- Support for the torsion spring that folds a fuse carrier's joint. It must keep the coil centred on the joint's axis and stop it from creeping sideways, outdoors and for years.
- Datum: the flat outer face of the clamp leg on which it sits, measured outward along the joint's axis.
- Spring: 3 mm wire, 26 mm bore and 32 mm outside when wound, lying between 0.2 and 14.5 mm.
- Spring load: 2.8 N m. Its two leg forces of 2,800 / 24 = 117 N stand about 140° apart, so the coil leans on its support with 2 × 117 × cos 70° = 80 N.
- An M6 bolt on the axis comes out of the leg and ends at 14 mm. Its locking nut, 10 mm across flats and about 8 mm high, must clamp the leg at full torque through this part.
- A fixed bracket cheek stands at 17 mm.
- Yearly need: 2,000.

Room along the axis decides the shape. The coil takes 14.5 of the 17 mm, so a nut outside it would strike the bracket. I make the support a cup and put the nut inside the spring.

The cup is turned from stainless bar, which suits a round part at this number and does not rust under the coil. It is 24 mm outside, 1 mm clear of the wound coil all round, so the spring can work without gripping it.

The 17 mm bore leaves room for a socket on the 10 mm nut. The walls are 3.5 mm thick, ample for the coil's 80 N. The 3 mm floor lies between nut and leg and passes on the clamping force in compression. Its hole is 6.4 mm for the M6 bolt.

A flange 1 mm thick and 31 mm across keeps the coil from creeping outward. It overlaps the wire but stays within the coil's 32 mm. The whole part is 15.5 mm long and clears the bracket by 1.5 mm.

The model, in CadQuery:

```python
"""Spring drum."""

import cadquery as cq

CLOSE_FIT = 6.4
DRUM_D, DRUM_L, DRUM_FLANGE, DRUM_BORE, DRUM_FLOOR = 24, 14.5, (31, 1), 17, 3

drum = (
    cq.Workplane("XY")
    .circle(DRUM_D / 2)
    .extrude(DRUM_L)
    .faces(">Z")
    .workplane()
    .circle(DRUM_FLANGE[0] / 2)
    .extrude(DRUM_FLANGE[1])
    .faces(">Z")
    .workplane()
    .cboreHole(CLOSE_FIT, DRUM_BORE, DRUM_L + DRUM_FLANGE[1] - DRUM_FLOOR)
)

result = drum
```
